The boom of a glass lifting robot turns on a 40 mm pin at the top of its column, and this part houses that pivot. It passes through two column plates, each 12 mm thick, whose outer faces are 118 mm apart and whose tops are rounded to 98 mm about the pin.

It holds two bronze bushes, 50 mm outside and 40 mm long, with flanges 62 mm across and 3.5 mm thick. The boom's cheeks turn against those flanges; their inner faces are 130 mm apart. The pin presses with about 32 kN while the boom swings slowly through 80 degrees. The pivot is greased through an M6 nipple and works in dust and rain. Yearly need: 200.

Both bushes have to line up after the column is welded, so they share one housing. It is turned from thick S355 tube, welded into both plates, and only then line-bored to 50 mm.

The length follows from the boom: 130 mm less two 3.5 mm flanges and 0.5 mm of play at each side leaves 122 mm. It stands 2 mm proud of each column plate. An outside diameter of 76 mm gives a 13 mm wall and still leaves about 60 mm of column plate around it. Each bush lies under a column plate, so the load passes almost straight through, at 32000 / (2 x 40 x 40) = 10 MPa on the bronze. Between the bushes 42 mm stay free as a grease chamber, fed by a cross hole that is drilled 5 mm and tapped M6 for the nipple; the program draws it plain, at the thread's 6 mm.

The part in build123d (millimetres):

```python
"""Column boss."""

import math
from collections import namedtuple
from build123d import *

BOSS_D, BOSS_Y, BOOM_BUSH = 76, 61, (50, 40, 62, 3.5)  # a bush: outside, length, flange, flange thickness
X, Y, Z = Vector(1, 0, 0), Vector(0, 1, 0), Vector(0, 0, 1)
TOP = (Align.CENTER, Align.CENTER, Align.MAX)
Eye = namedtuple("Eye", "x y r")


def polar(r, degrees, centre=(0, 0)):
    return centre[0] + r * math.cos(math.radians(degrees)), centre[1] + r * math.sin(math.radians(degrees))


def bearing_of(a, b):
    return math.degrees(math.atan2(b[1] - a[1], b[0] - a[0]))


def spot(x, y, z, way=Z, across=None):
    """A place whose z points the given way."""
    way = Vector(way)
    return Location(Plane((x, y, z), x_dir=across or (Y if abs(way.X) > 0.9 else X), z_dir=way))


def outline(*corners):
    """A face from its corners, anticlockwise: (x, y), (x, y, corner radius), or an Eye that the outline wraps round."""
    runs = []
    for a, b in zip(corners, corners[1:] + corners[:1]):
        ra, rb = (c.r if isinstance(c, Eye) else 0 for c in (a, b))
        normal = bearing_of(a, b) - math.degrees(math.acos((ra - rb) / math.dist(a[:2], b[:2])))
        runs.append([Vector(*polar(ra, normal, a)), Vector(*polar(rb, normal, b))])
    ways = [(b - a).normalized() for a, b in runs]
    arcs = []
    for k, corner in enumerate(corners):
        if len(corner) == 3 and corner[2]:
            if not isinstance(corner, Eye):
                cut = corner[2] * math.tan(math.radians(ways[k - 1].get_angle(ways[k])) / 2)
                runs[k - 1][1] -= ways[k - 1] * cut
                runs[k][0] += ways[k] * cut
            arcs.append(k)
    edges = [Edge.make_line(a, b) for a, b in runs] + [Edge.make_tangent_arc(runs[k - 1][1], ways[k - 1], runs[k][0]) for k in arcs]
    return Face(Wire.combine(edges)[0])


def spun(*profile):
    """Revolves a profile of (radius, z) about z."""
    revolve(Plane.XZ * outline(*profile), Axis.Z)


def pockets(d, depth, *places):
    """Round holes of a given depth, down each place's z."""
    with Locations(*places):
        Cylinder(d / 2, depth, align=TOP, mode=Mode.SUBTRACT)


def plain_boss(d, bore, half):
    c = 1
    spun((bore / 2 + c, -half), (d / 2 - c, -half), (d / 2, c - half), (d / 2, half - c), (d / 2 - c, half), (bore / 2 + c, half), (bore / 2, half - c), (bore / 2, c - half))


with BuildPart() as boss:
    plain_boss(BOSS_D, BOOM_BUSH[0], BOSS_Y)
    pockets(6, BOSS_D / 2, spot(BOSS_D / 2, 0, 0, X))  # greaseway

result = boss.part
```
